In a sealed bay with no outside air, two motor controllers, each shedding perhaps 130 W in short bursts, must give their heat to the steel hull bottom, and this part lies between. From its centre, M6 studs rise 17 mm from the bottom at 60 along the hull and 157 across, both ways; all units have 5 mm feet and M5 screws at 58 along, both ways, with the controllers' rows at 185 and 285 on either side and single rows for smaller units at 127, 68, 0, -44 and -95 across. The free floor is 180 mm along by 640 across, the hull's skin must not be drilled for the units, and 200 a year are needed.

The plate is both heat path and thread carrier. Aluminium 5052 conducts well and laser cuts cleanly. One flat sheet, 145 x 610 x 6 mm, holds all the units and can be loaded and wired as a row.

Its thickness hardly hinders the heat. Under a 132 x 130 mm controller foot, 130 W crosses 6 mm of aluminium with about 0.3 K. The joint to the hull matters more, so the plate is bare and flat, ready to be bedded in thermal paste.

Eighteen M5 holes are tapped through. A 10 mm screw in a 5 mm foot enters 5 mm and stops 1 mm above the skin. The stud holes are 7.6 mm, wide enough for studs that welding has left slightly off place. With washer and lock nut, 6 mm of plate also fits within the studs' 17 mm. The corners have 8 mm radii.

CAD program (build123d, mm):

```python
"""Cooling plate. Bedded on the tub's bottom in thermal paste, so that the controllers' heat goes straight out through the skin."""

from build123d import *

SIDES = (-1, 1)
CLEAR = {3: 3.4, 4: 4.5, 5: 5.5, 6: 6.6, 8: 9, 10: 11, 12: 13.5}  # ISO 273, medium
COOLER = (145, 610, 6)
COOLER_STUDS = [(a * 60, b * 157) for a in SIDES for b in SIDES]
UNIT_HOLE = 58
CONTROLLER_Y = 235
CONTACTOR_Y = 68
CONVERTER_Y = -95
FUSE_Y = 127
RELAY_Y = -44
UNITS = {
    "Motor controller": (130, 45, (-50, 50), {"CAN": (-42, 0, 10), "sensors": (-27, 0, 12), "minus": (-10, 0, 16), "plus": (10, 0, 16), "phases": (36, 0, 22)}),
    "Distribution block": (56, 40, (0,), {"feed": (38, -19, 16), "trunk plus": (38, 0, 16), "trunk minus": (-38, 0, 16), "brakes": (24, -20, 8),
                                          **{(name, s): (x, s * y, d) for name, x, y, d in (("plus", 10, 14, 14), ("minus", -10, 14, 14), ("pack", -38, 18, 16), ("small", -24, 9, 9)) for s in SIDES}}),
    "Contactor": (70, 52, (0,), {"in": (36, 10, 18), "tap": (36, -18, 10), "out": (-36, 10, 18), "coils": (-36, -18, 12)}),
    "Fuse": (36, 36, (0,), {"out": (36, -8, 15), "charge": (36, 10, 9), **{("in", s): (-36, s * 8, 14) for s in SIDES}}),
    "Converter": (70, 32, (0,), {"plus": (36, 0, 10), "minus": (-24, -15, 10), "12 V": (-38, 15, 12), "trunk": (0, 15, 12)}),
    "Brake relay": (28, 36, (0,), {"supply": (-10, 0, 9), "harness": (-36, 0, 12)}),
    "Brake chopper": (70, 40, (0,), {"plus": (36, 10, 14), "minus": (-24, -4, 14), "CAN": (-38, -20, 12), **{("resistor", k): (-38, 8 + 16 * k, 10) for k in range(2)}}),
    "Network switch": (50, 28, (0,), {name: (18 * (k - 2), -14, 12) for k, name in enumerate(("supply", "trunk", "camera", -1, 1))}),
    "Computer": (130, 45, (-50, 50), {"harness": (-35, -45, 16), "camera": (-35, 10, 14), "terminal": (-35, 45, 14), "network": (0, -45, 14)}),
    "Radio": (65, 28, (0,), {s: (s * 30, 0, 12) for s in SIDES}),
    "Signal junction": (50, 25, (0,), {(column, row): (14 * column, 12 * row, 12) for column in range(-3, 4) for row in SIDES}),
}


def span(x0, x1, y0, y1, radius=0):
    """A rectangle between its edges."""
    with BuildSketch() as sketch:
        with Locations(((x0 + x1) / 2, (y0 + y1) / 2)):
            Rectangle(x1 - x0, y1 - y0)
        if radius:
            fillet(sketch.vertices(), radius)
    return sketch.sketch


def dots(points, diameter):
    with BuildSketch() as sketch:
        with Locations(*points):
            Circle(diameter / 2)
    return sketch.sketch


def plate(length, width, thickness, holes=(), radius=3):
    """A flat piece about the z axis. holes: (points, diameter)."""
    with BuildPart() as part:
        with BuildSketch():
            add(span(-length / 2, length / 2, -width / 2, width / 2, radius))
            for points, diameter in holes:
                add(dots(points, diameter), mode=Mode.SUBTRACT)
        extrude(amount=thickness)
    return part.part


def unit_screws(name, x=0, y=0):
    return [(x + s * UNIT_HOLE, y + row) for s in SIDES for row in UNITS[name][2]]


units = [("Motor controller", s * CONTROLLER_Y) for s in SIDES] + [("Distribution block", 0), ("Contactor", CONTACTOR_Y), ("Converter", CONVERTER_Y), ("Fuse", FUSE_Y), ("Brake relay", RELAY_Y)]

result = plate(*COOLER, [(COOLER_STUDS, CLEAR[6] + 1), ([p for name, y in units for p in unit_screws(name, 0, y)], 5)], 8)
```
